Support for an adjusting shaft, outside the left plate of a pasta machine and over a pair of gears.

- Datum: the plate's outer face, and the line midway between the gears. All centres lie at one height.
- Gears: 31.6 mm diameter, axes 13.2 mm each side, from 2 to 10 mm out. They are loose on their hubs and must not slide off. The rear one swings up to 1.6 mm further back and 1.5 mm higher.
- Shaft: a 5.85 mm pivot, 13.2 mm to the rear. It pushes rearward with up to 250 N, from dough and gear teeth together.
- A 4 mm locking pin is fixed 15.5 mm in front of the shaft, pointing outward, and takes 37 N sideways.
- M6 tie rods stand out 43 mm each side, their nuts available for fixing.
- A cover closes the space 14 mm out.
- The shaft must be set parallel to a fixed roller at assembly.
- 100,000 a year.

The shaft needs a bearing beyond the gears, and the tie rods offer two fixings. A strip folded to a hat spans them: feet under the tie nuts, top across the gears.

The top's inner face is 10.5 mm out, 0.45 mm beyond the gears, so it also keeps them on their hubs. Its outer face is at 12.5 mm, inside the cover. The legs stand 32.5 mm from the middle inside, clear of the rear gear at its furthest.

The 250 N push bends the two legs. At 2 mm thick and 18 mm wide each sees at most 250 x 10.5 / 2 = 1310 N mm, or 109 MPa.

The tie-rod holes are 6.6 mm, so the bridge floats 0.3 mm each way until the nuts are tight, enough to set the shaft parallel. The pin's hole is countersunk on the inner face, so that its tail can be riveted flush above the gears.

DC01 steel, from a progressive die, nickelled.

The model, in CadQuery:

```python
"""Bridge. Floats on the tie rods until their nuts are tight: so the rollers are set parallel, on a feeler gauge. It keeps the gears on their hubs.

z runs outward from the middle of the feet's thickness, 1 mm outside the plate's outer face; y runs to the rear from midway between the gears.
"""

import cadquery as cq

ROLLER_D, ROLLER_Z = 25, 86
MID_GAP = 1.45
ROLLER_Y = (ROLLER_D + MID_GAP) / 2
PIVOT_D = 6
PIVOT = (ROLLER_Y, ROLLER_Z)
TIES = [(-43, ROLLER_Z), (43, ROLLER_Z)]
BRIDGE_T, BRIDGE_W, BRIDGE_RISE, BRIDGE_HOLE = 2, 18, 10.5, 6.6
BRIDGE_LINE = [(-50.5, 0), (-33.5, 0), (-33.5, BRIDGE_RISE), (33.5, BRIDGE_RISE), (33.5, 0), (50.5, 0)]
INDEX_R = 15.5
INDEX_D = 4
INDEX = (PIVOT[0] - INDEX_R, PIVOT[1])
STAKE_D = 5.6


def folded(line, thickness, radius, width):
    """A strip that is folded along a centre line, with a foot at each end."""
    t = thickness / 2
    leg, rise = line[3]
    end = line[5][0]
    outline = [
        (-end, t), (-leg - t, t), (-leg - t, rise + t),
        (leg + t, rise + t), (leg + t, t), (end, t),
        (end, -t), (leg - t, -t), (leg - t, rise - t),
        (-leg + t, rise - t), (-leg + t, -t), (-end, -t),
    ]
    return (
        cq.Workplane("YZ")
        .polyline(outline)
        .close()
        .extrude(width / 2, both=True)
        # inside of the bends
        .edges("|X")
        .edges(cq.selectors.BoxSelector((-width, -leg - thickness, 0), (width, leg + thickness, rise)))
        .fillet(radius)
        # outside of the bends
        .edges("|X and (<Z or >Z)")
        .filter(lambda e: abs(e.Center().y) < leg + thickness)
        .fillet(radius + thickness)
    )


def bridge_holes():
    return [(PIVOT[0], PIVOT_D), *[(y, BRIDGE_HOLE) for y, _ in TIES]]


bridge = folded(BRIDGE_LINE, BRIDGE_T, BRIDGE_T, BRIDGE_W)

top = cq.Workplane("XY", origin=(0, 0, BRIDGE_RISE + BRIDGE_T / 2))
for y, d in bridge_holes():
    bridge = bridge.copyWorkplane(top).pushPoints([(0, y)]).hole(d)

# countersunk from below
underside = cq.Workplane(
    cq.Plane(origin=(0, INDEX[0], BRIDGE_RISE - BRIDGE_T / 2), xDir=(1, 0, 0), normal=(0, 0, -1))
)
bridge = bridge.copyWorkplane(underside).pushPoints([(0, 0)]).cskHole(INDEX_D, STAKE_D, 90)

result = bridge
```
